Needed: a two-blade propeller for a camera drone, turning anticlockwise seen from above. The craft also has clockwise ones, so a fitter must be able to tell the hand. Yearly number: 2,000.

- Thrust 10 N upwards at 9,500 rpm, for no more than 0.17 N m.
- The next propeller, equally large, turns 260 mm away. Keep the diameter below 250 mm.
- It sits on a flat motor cap with a central pilot 3.96 mm across and 2.6 mm high.
- The cap has three M2 threads, 3.6 mm deep, evenly spaced on a 12 mm circle.
- A 2 mm clamp plate presses on the hub from above, held by M2 × 8 screws into those threads.
- Outdoor use, with the odd touch of grass.

Glass-filled nylon is stiff enough for thin blades, and moulding repeats their twist 2,000 times a year. The mould is fed at the centre. The bore is reamed to 4 mm afterwards, which removes the sprue and centres the hub on the pilot.

At 242 mm across, the discs clear each other by 18 mm. The blade's angle falls from 20° at 39 mm radius to 6° at the tip, and the blade is widest, 26 mm seen from above, at 68 mm. I calculate 0.14 N m at 10 N, still to be tested. The edges keep 0.4 mm at the nose and 0.8 mm at the tail, so that the melt fills them.

The hub is 3 mm thick: more than the pilot's height, and it leaves 8 − 2 − 3 = 3 mm of screw in the cap. Two screws pass through the hub and drive it; the third only nicks its side. A sunk arrow beside the bore shows the direction of turning.

CAD program (build123d, mm):

```python
"""Propeller CCW."""

import functools
import math
from build123d import *

SHAFT_D = 4
HUB_L, HUB_W, HUB_T = 16, 10.8, 3
HUB_BORE, HUB_HOLE = SHAFT_D, 2.4  # the bore is reamed H7
NOSE_LAND, TRAIL_LAND = 0.4, 0.8  # the least that the melt fills
BLADE = [(HUB_L / 2, HUB_W / 2, HUB_T / 2, -HUB_W / 2, HUB_T / 2, HUB_T, 0),
         (16, 6.6, 3.7, -5.2, 1.1, 2.6, 0.1), (26, 9.8, 6.4, -6.4, 0.5, 2.2, 0.5), (39, 12.7, 8, -8.8, 0.2, 2, 0.9),
         (53, 14.7, 7.7, -10.4, 0.3, 1.9, 1.2), (68, 14.9, 6.6, -11.1, 0.7, 1.7, 1.3), (83, 13.2, 5.3, -11, 1, 1.5, 1.2),
         (97, 10, 4.2, -10.3, 1.3, 1.3, 1), (110, 5, 3.2, -9, 1.6, 1.2, 0.7), (121, -2, 2.5, -7.5, 1.9, 1.1, 0.2)]
ARROW_AT, ARROW_R, ARROW_DEEP = (4.6, 1.6), 2, 0.3  # under the clamp plate, it points the way that this hand turns
CLAMP_PITCH_R = 6
BASED = (Align.CENTER, Align.CENTER, Align.MIN)


def polar(r, angle):
    return r * math.cos(math.radians(angle)), r * math.sin(math.radians(angle))


CLAMP_HOLES = [polar(CLAMP_PITCH_R, 120 * k) for k in range(3)]
CHORD_STEPS = (0, 0.04, 0.12, 0.25, 0.42, 0.6, 0.8, 1)


def blade_line(row, skin):
    """Points from the leading to the trailing edge, on the upper skin (1), the mean line (0) or the lower skin (-1)."""
    r, lead_y, lead_z, trail_y, trail_z, thick, camber = row
    nose, trail = (thick, thick) if row == BLADE[0] else (NOSE_LAND, TRAIL_LAND)
    land = lambda s: nose + (trail - nose) * s
    return [Vector(r, lead_y + (trail_y - lead_y) * s,
                   lead_z + (trail_z - lead_z) * s + 4 * camber * s * (1 - s) + skin * (land(s) + (thick - land(s)) * 2.6 * math.sqrt(s) * (1 - s)) / 2) for s in CHORD_STEPS]


def blade_section(row):
    upper, lower = blade_line(row, 1), blade_line(row, -1)
    return Face(Wire([Edge.make_spline(upper, parameters=list(CHORD_STEPS)), Edge.make_line(upper[-1], lower[-1]),
                      Edge.make_spline(lower, parameters=list(CHORD_STEPS)), Edge.make_line(lower[0], upper[0])]))


PROPELLER_HOLES = [(-y, x) for x, y in CLAMP_HOLES]


@functools.cache
def propeller_blank():
    """As moulded: the sprue stands where the bore is reamed afterwards."""
    with BuildPart() as blade:
        loft([blade_section(row) for row in BLADE])
    with BuildPart() as propeller:
        Box(HUB_L, HUB_W, HUB_T, align=BASED)
        with PolarLocations(0, 2):
            add(blade.part)
        with Locations(*PROPELLER_HOLES):
            Hole(HUB_HOLE / 2)
        with BuildSketch(Plane.XY.offset(HUB_T)), Locations(ARROW_AT):
            RegularPolygon(ARROW_R, 3, rotation=90)
        extrude(amount=-ARROW_DEEP, taper=10, mode=Mode.SUBTRACT)
    return propeller.part


with BuildPart() as propeller:
    add(propeller_blank())
    Hole(HUB_BORE / 2)

result = propeller.part
```
